A snow plow's neck rocks 2.6 degrees each way against its mount, and a retainer on each side stops it from pulling away forwards, with up to 15 kN on each. The retainer sits on the front of an upright guide bar 50 mm wide, 18 mm thick and 230 mm long; measured inward from that bar's inner edge, the neck's 15 mm thick wing starts at 5 mm, is also 230 mm high, and has a 15 mm grease pocket centred at 27 mm and mid-height, which must be fed from the front. It has to come off so that the neck can be fitted or removed, works in salted slush, and is needed 2,000 times a year.

To be removable, the retainer is a bolted strip: 12 mm S355, laser-cut to 90 x 230 mm and powder coated. It covers the bar's full 50 mm and reaches 40 mm past its inner edge, so 35 mm lies over the wing. The bar is 3 mm thicker than the wing, which leaves the neck free to rock.

Three M14 bolts, 80 mm apart, run down the bar's middle. Their 16 mm holes allow for a welded bar that is slightly out of place, and are wider than the plate is thick, which suits the laser.

In the worst case the wing pulls on the inner tip, 65 mm from the bolts. The net section is 230 - 3 x 16 = 182 mm wide, so the stress is 15,000 x 65 / (182 x 12² / 6) = 223 MPa. That leaves a margin for a wing that bears harder at one end.

An M6 hole, 52 mm in from the bolt line, takes a grease nipple right over the pocket.

The model, in CadQuery:

```python
"""Retainer.

The origin is at the middle bolt, on the face that lies against the guide bar, 25 mm outward from the bar's inner edge.
-X points inward over the wing, Y runs along the bar and Z points to the front.
BAR_X (the bar's inner edge) and WING_GREASE_X (the grease pocket) are measured from the neck's centre line.
"""

import cadquery as cq

WING_HALF = 115
BAR_X = 245
BAR_W = 50
NIPPLE_D = 6
WING_GREASE_X = 218
RETAINER_W, RETAINER_T, RETAINER_ZS, RETAINER_BOLT = 90, 12, (-80, 0, 80), 14
RETAINER_NIPPLE = WING_GREASE_X - BAR_X - BAR_W / 2
tapped = True

retainer = (
    cq.Workplane("XY")
    .center(BAR_W / 2 - RETAINER_W / 2, 0)
    .rect(RETAINER_W, 2 * WING_HALF)
    .extrude(RETAINER_T)
    .edges("|Z")
    .fillet(6)
    .faces(">Z")
    .workplane(origin=(0, 0, 0))
    .pushPoints([(0, z) for z in RETAINER_ZS])
    .hole(RETAINER_BOLT + 2)
)
if tapped:
    retainer = (
        retainer.faces(">Z")
        .workplane(origin=(0, 0, 0))
        .pushPoints([(RETAINER_NIPPLE, 0)])
        .hole(NIPPLE_D)
    )

result = retainer
```
